Design the return spring for the floating front bumper of a robot vacuum; 60,000 are needed a year.

Datum: the screw hole in the spring's seat, on the seat's surface. Forward is toward the bumper.

1. The seat is a narrow post and rib, ending 6.5 mm ahead of the datum. It takes a 2.2 mm screw, and has a 1.8 mm peg 5.5 mm ahead.
2. The bumper's inner wall is an arc of 152.5 mm radius about a vertical axis 126 mm behind the datum. The wall is free for contact from 2 to 12 mm below the seat.
3. The bumper moves 3 mm back, or 2 mm back with 2 mm to either side. It must be pushed forward evenly.
4. Force at 3 mm: 1.5 to 3 N.
5. From 3 mm ahead of the datum, a sensor hangs 1.5 mm above the seat.
6. Indoor dust, and damp from mopping.

An even push from one central seat suggests two arms, one to each side. They are 6 mm high and 0.4 mm thick, and lean forward by 8°. Free, their tips stand 1 mm beyond the bumper's arc, 42 mm off centre, so the bumper holds them back by 1 mm at rest. With a lean of 6° they end 0.1 mm short of the arc: the force at rest is nil, and friction stops the bumper short of its front stop.

Each arm bends over 38 mm from the edge of the tab: 3 × 190,000 × 0.032 / 38.4³ = 0.32 N/mm. Two arms give 0.6 N at rest. With the bumper 3 mm back they are bent by 4 mm and give 2.6 N, and the stress is about 310 MPa. That is low for hard 301 strip, which also withstands the damp.

An 8 mm wide tab rises between the arms and bends back over the seat with a 2.4 mm inner radius. At 0.4 mm thick it passes under the sensor. A 2.5 mm hole takes the screw, and a 2 mm hole on the peg stops the spring from turning. The part is blanked and bent from one strip.

The part in build123d (millimetres):

```python
"""Leaf spring. x is forward and z up; the brief's datum lies at x = 126, y = 0, z = 65.5."""

import math
from functools import cache
from build123d import *

SMALL_CLEAR = 2.5
SIDES = {"Right": -1, "Left": 1}
LEAF_X, LEAF_Z0, LEAF_H, LEAF_T, LEAF_BEND_R = 142.5, 56.5, 6, 0.4, 2.4
LEAF_ROOT, LEAF_ARM, LEAF_SET, LEAF_TAB_W, LEAF_TAB_X, LEAF_SCREW_X, LEAF_PEG_X = 9, 33.6, 8, 8, 122, 126, 131.5
LEAF_SEAT = LEAF_Z0 + LEAF_H + 0.6 + LEAF_BEND_R


def tan(degrees):
    return math.tan(math.radians(degrees))


def polar(r, degrees, at=(0, 0)):
    return at[0] + r * math.cos(math.radians(degrees)), at[1] + r * math.sin(math.radians(degrees))


def outline(points, radius=0):
    """A sketch through corners (x, y) or (x, y, radius)."""
    face = Face(Wire.make_polygon([p[:2] for p in points]))
    for x, y, r in ((*p, radius)[:3] for p in points):
        if r:
            face = face.fillet_2d(r, [face.vertices().sort_by_distance((x, y, 0))[0]])
    return face if face.normal_at().Z > 0 else -face


def across(sketch, y0, y1):
    """A sketch in x and z, extruded along y."""
    return Solid.extrude(Plane.XZ.offset(-y0) * sketch, (0, y1 - y0, 0))


def post(at, d, z0, z1, draft=0):
    """A round boss or hole, d across at z0."""
    plane, far = Plane((*at, z0), z_dir=(0, 0, z1 - z0)), d / 2 - abs(z1 - z0) * tan(draft)
    return Solid.make_cone(d / 2, far, abs(z1 - z0), plane) if draft else Solid.make_cylinder(d / 2, abs(z1 - z0), plane)


def join(*features):
    add(list(features))


def cut(*features):
    add(list(features), mode=Mode.SUBTRACT)


@cache
def make_leaf_spring():
    """Two arms press the bumper forward; the tab between them is screwed down.

    Drawn free: the bumper holds the arms' tips back by 1 at rest"""
    middle, top = LEAF_X + LEAF_T / 2, LEAF_Z0 + LEAF_H
    with BuildPart() as leaf:
        with BuildSketch(Plane.XY.offset(LEAF_Z0)):
            with BuildLine() as path:
                tips = [polar(LEAF_ARM, s * (90 - LEAF_SET), (middle, s * LEAF_ROOT)) for s in SIDES.values()]
                FilletPolyline(tips[0], (middle, -LEAF_ROOT), (middle, LEAF_ROOT), tips[1], radius=LEAF_BEND_R + LEAF_T / 2)
            trace(path.line, line_width=LEAF_T)
        extrude(amount=LEAF_H)
        join(across(outline([(LEAF_X, top - 1), (LEAF_X + LEAF_T, top - 1), (LEAF_X + LEAF_T, LEAF_SEAT + LEAF_T, LEAF_BEND_R + LEAF_T), (LEAF_TAB_X, LEAF_SEAT + LEAF_T),
                             (LEAF_TAB_X, LEAF_SEAT), (LEAF_X, LEAF_SEAT, LEAF_BEND_R)]), -LEAF_TAB_W / 2, LEAF_TAB_W / 2))
        cut(post((LEAF_SCREW_X, 0), SMALL_CLEAR, top, 70), post((LEAF_PEG_X, 0), 2, top, 70))
    return leaf.part


result = make_leaf_spring()
```
